A helicopter's tail servo must push and pull a rod that spins at 5,000 rpm. Design the non-turning piece between them; we need 12 a year.

Datum: the rod's axis, distances from your piece's open mouth. Two bearings, 4 x 13 x 5 mm, sit side by side on the rod from the mouth inward. The rod's end, with an M4 lock nut 8.1 mm across corners, reaches 16.5 mm in.

The servo's pin is 4 mm thick, upright, and 29 mm from the mouth at mid-stroke. It rides on a 14 mm arm that swings ±19.5°, so it also drifts 0.8 mm sideways. The arm's face is 3.05 mm below the axis, and the pin's head starts 2.95 mm above it. Beyond 20 mm from the mouth the arm sweeps the space below its face. On its pivot's side it comes nearer: to 19.4 mm at 11 mm from the axis, and to 18.5 mm at 14 mm.

A stalled servo gives 229 N. Play here shows up as a wandering tail.

The push should lie on the rod's own axis, or the bearings would tilt. So the piece is a cup on the bearings with a tongue that reaches the pin on that axis. I mill it from 7075-T6.

The cup is 26 x 18 mm and 19.5 mm long. At full swing away from the mouth the arm's edge comes to 19.4 mm under the cup's flank, and would catch a square rear edge by 0.1 mm. So that edge has a 1 mm chamfer all round, which clears the arm by 0.5 mm. The cup's seat is 10 mm deep and 0.015 mm under the rings' 13 mm, so they sit without play. A 10.5 mm bore behind it clears the nut, and 2 mm of metal closes the end. M3 threads 9.3 mm either side of the axis take screws whose washers keep the bearings in.

The tongue is 5.9 mm thick and fits between arm and pin head with 0.1 mm to spare. Its slot is 4.05 mm along the rod, for little play, and 2 mm longer across, for the drift. Beside the slot 29 mm² remain, so 229 N makes 8 MPa.

The model, in FreeCAD:

```python
"""Pitch block. Drawn along z, from its mouth; the servo's pin stands along y, and its arm's pivot lies toward -x."""

import math
import FreeCAD as App
import Part
from FreeCAD import Vector

X = Vector(1, 0, 0)
Z = Vector(0, 0, 1)
PITCH = {3: 0.5, 4: 0.7, 5: 0.8, 6: 1.0, 8: 1.25, 10: 1.5}  # metric coarse threads
LEAD_IN = 0.5
SNUG = 0.015
SIDES = (-1, 1)
BEARING = {"6004": (20, 42, 12), "6002": (15, 32, 9), "6001": (12, 28, 8), "6901": (12, 24, 6), "698": (8, 19, 6), "688": (8, 16, 5), "624": (4, 13, 5),
           "6810": (50, 65, 7), "6904": (20, 37, 9), "6804": (20, 32, 7)}  # bore, outside, width


def drilled(part, at, along, d, depth):
    return part.cut(Part.makeCylinder(d / 2, depth, at, along))


def seat(part, at, along, d, depth):
    """A reamed or bored hole with its lead-in."""
    part = drilled(part, at, along, d, depth)
    return part.cut(Part.makeCone(d / 2 + LEAD_IN, d / 2, LEAD_IN, at, along))


def tapped(part, at, along, d, depth):
    """A blind thread, with the tap drill running on beyond it."""
    pitch = PITCH[d]
    part = drilled(part, at, along, d, depth)
    return drilled(part, at, along, round(d - pitch, 1), depth + 2.5 * pitch)


def outline(corners):
    """A face in XY through corners (x, y), rounded by a corner's own third figure."""
    points = [Vector(x, y, 0) for x, y, radius in corners]
    marks, edges = [], []
    for k, (x, y, radius) in enumerate(corners):
        back = (points[k - 1] - points[k]).normalize()
        on = (points[(k + 1) % len(points)] - points[k]).normalize()
        half = back.getAngle(on) / 2
        run = radius / math.tan(half)
        crown = (back + on).normalize() * (radius / math.sin(half) - radius)
        marks.append((points[k] + back * run, points[k] + crown, points[k] + on * run))
    for (start, crown, end), following in zip(marks, marks[1:] + marks[:1]):
        edges.append(Part.Arc(start, crown, end).toShape())
        edges.append(Part.LineSegment(end, following[0]).toShape())
    return Part.Face(Part.Wire(edges))


BLOCK_D = 18
BLOCK_L = 19.5
BLOCK_LIP_D = 10.5
BLOCK_KEEPER_R = 9.3
BLOCK_PIN = 29
BLOCK_TONGUE = (11, 5.9)
ROD_JOURNAL = 2 * BEARING["624"][2]

pitch_block = outline([(0, -11, BLOCK_D / 2), (15.5, 0, 3.4), (0, 11, BLOCK_D / 2), (-15.5, 0, 3.4)]).extrude(Z * BLOCK_L)
top_edges = [e for e in pitch_block.Edges if e.CenterOfMass.z > BLOCK_L - 0.01]
pitch_block = pitch_block.makeChamfer(1, top_edges)  # clears the servo's arm at full swing

width, thickness = BLOCK_TONGUE
tongue = Part.makeBox(width, thickness, BLOCK_PIN + 5, Vector(-width / 2, -thickness / 2, 0))
pitch_block = pitch_block.fuse(tongue).removeSplitter()

pitch_block = seat(pitch_block, Vector(0, 0, 0), Z, BEARING["624"][1] - SNUG, ROD_JOURNAL)
pitch_block = drilled(pitch_block, Vector(0, 0, 0), Z, BLOCK_LIP_D, BLOCK_L - 2)
for side in SIDES:  # for the screws and washers that keep the bearings in
    pitch_block = tapped(pitch_block, X * (side * BLOCK_KEEPER_R), Z, 3, 9)

slot_r = 4.05 / 2
left, right = -0.4 - 1, -0.4 + 1
low, high = BLOCK_PIN - slot_r, BLOCK_PIN + slot_r
slot = Part.Wire([
    Part.LineSegment(Vector(left, -4, low), Vector(right, -4, low)).toShape(),
    Part.Arc(Vector(right, -4, low), Vector(right + slot_r, -4, BLOCK_PIN), Vector(right, -4, high)).toShape(),
    Part.LineSegment(Vector(right, -4, high), Vector(left, -4, high)).toShape(),
    Part.Arc(Vector(left, -4, high), Vector(left - slot_r, -4, BLOCK_PIN), Vector(left, -4, low)).toShape(),
])
pitch_block = pitch_block.cut(Part.Face(slot).extrude(Vector(0, 8, 0)))

result = pitch_block.removeSplitter()
Part.show(result)
```
